The axle of each robot wheel carries the wheel outside the gearbox and three gears inside it. All positions are from its inner end.

- Bronze bushes, 3 mm bore: 0.1 to 4.1 and 30.3 to 34.3 mm. Each is fitted from its own end.
- Two loose gears, 3.1 mm bore, between 4.2 and 21.5 mm.
- The driven gear, acetal, 3.1 mm bore, from 21.6 to 30.2 mm; it must not slip.
- Wheel hub, 3 mm reamed bore, from 35.3 to 62.3 mm, with an M3 set screw at 39.8 mm.
- The inner end bears on a plastic thrust face.

A child leaning on the robot puts 75 N on the wheel, whose middle is at 53.3 mm. A held wheel gives 0.19 N m. The shaft must stay straight after both. Classroom air, some grease; 600 a year.

Bending settles the material. The wheel stands 21 mm outside the middle of the outer bush, so the lean gives 75 × 21 = 1,575 N mm. At 2.97 mm diameter that is about 610 MPa. Annealed 420 stainless yields near 350 MPa and would stay bent; hardened, it has about twice the strength needed. The shaft is turned, knurled and milled, then hardened and ground.

The 2.97 mm diameter leaves 0.03 mm in the bushes. Under the driven gear it grows to 3.2 mm over a 6 mm length, where a straight knurl bites into the acetal. Tapers of 1 mm lead up to it on both sides. As the bushes come on from opposite ends, neither has to pass it.

The set screw meets a flat 6 mm long, 2.5 mm across to the far side, which runs out in 1 mm radii to avoid a sharp notch. The moment is smaller there, so the stress stays about the same. The shaft is 62 mm long and ends just inside the hub's outer face.

The part in OpenSCAD (millimetres):

```openscad
// Output shaft.

$fn = 96;

TRACK = 180;
NOTCH_Y = 71;
OUTPUT_GEAR_L = 8.6;
GEAR_GAP = 0.1;
CASE_Y = [8, NOTCH_Y];
BUSH_L = 4;
BUSH_FLANGE_T = 1.5;
SHAFT_D = 2.97;
SHAFT_Y = 36.7;
SHAFT_L = 62;
SHAFT_CHAMFER = 0.3;
// straight knurl under the output gear
GEAR_SEAT_D = 3.2;
GEAR_SEAT_L = 6;
GEAR_SEAT_TAPER = 1;
FLAT_ACROSS = 2.5;
FLAT_L = 6;
FLAT_R = 1;
OUTER_BUSH_Y = CASE_Y[1] - BUSH_L + BUSH_FLANGE_T;
OUTPUT_GEAR_Y = OUTER_BUSH_Y - BUSH_FLANGE_T - GEAR_GAP - OUTPUT_GEAR_L;
SET_SCREW_Z = -13.5;
GEAR_SEAT_Z = [for (side = [-1, 1]) OUTPUT_GEAR_Y + (OUTPUT_GEAR_L + side * GEAR_SEAT_L) / 2 - SHAFT_Y];
SHAFT_PROFILE = [  // radius and z, from the inner end to the wheel's
    [SHAFT_D / 2 - SHAFT_CHAMFER, 0],
    [SHAFT_D / 2, SHAFT_CHAMFER],
    [SHAFT_D / 2, GEAR_SEAT_Z[0] - GEAR_SEAT_TAPER],
    [GEAR_SEAT_D / 2, GEAR_SEAT_Z[0]],
    [GEAR_SEAT_D / 2, GEAR_SEAT_Z[1]],
    [SHAFT_D / 2, GEAR_SEAT_Z[1] + GEAR_SEAT_TAPER],
    [SHAFT_D / 2, SHAFT_L - SHAFT_CHAMFER],
    [SHAFT_D / 2 - SHAFT_CHAMFER, SHAFT_L],
];
SHAFT_FLAT_Z = TRACK / 2 + SET_SCREW_Z - SHAFT_Y;
SHAFT_FLAT_X = FLAT_ACROSS - SHAFT_D / 2;

// flat for the hub's set screw; it runs out in a radius at both ends
module shaft_flat() {
    translate([SHAFT_FLAT_X, 0, SHAFT_FLAT_Z])
        rotate([90, 0, 0])
            linear_extrude(height = 2 * SHAFT_D, center = true)
                translate([0, -FLAT_L / 2])
                    offset(r = FLAT_R)
                        offset(delta = -FLAT_R)
                            square([SHAFT_D, FLAT_L]);
}

module shaft() {
    difference() {
        rotate_extrude()
            polygon(concat([[0, 0]], SHAFT_PROFILE, [[0, SHAFT_L]]));
        shaft_flat();
    }
}

shaft();
```
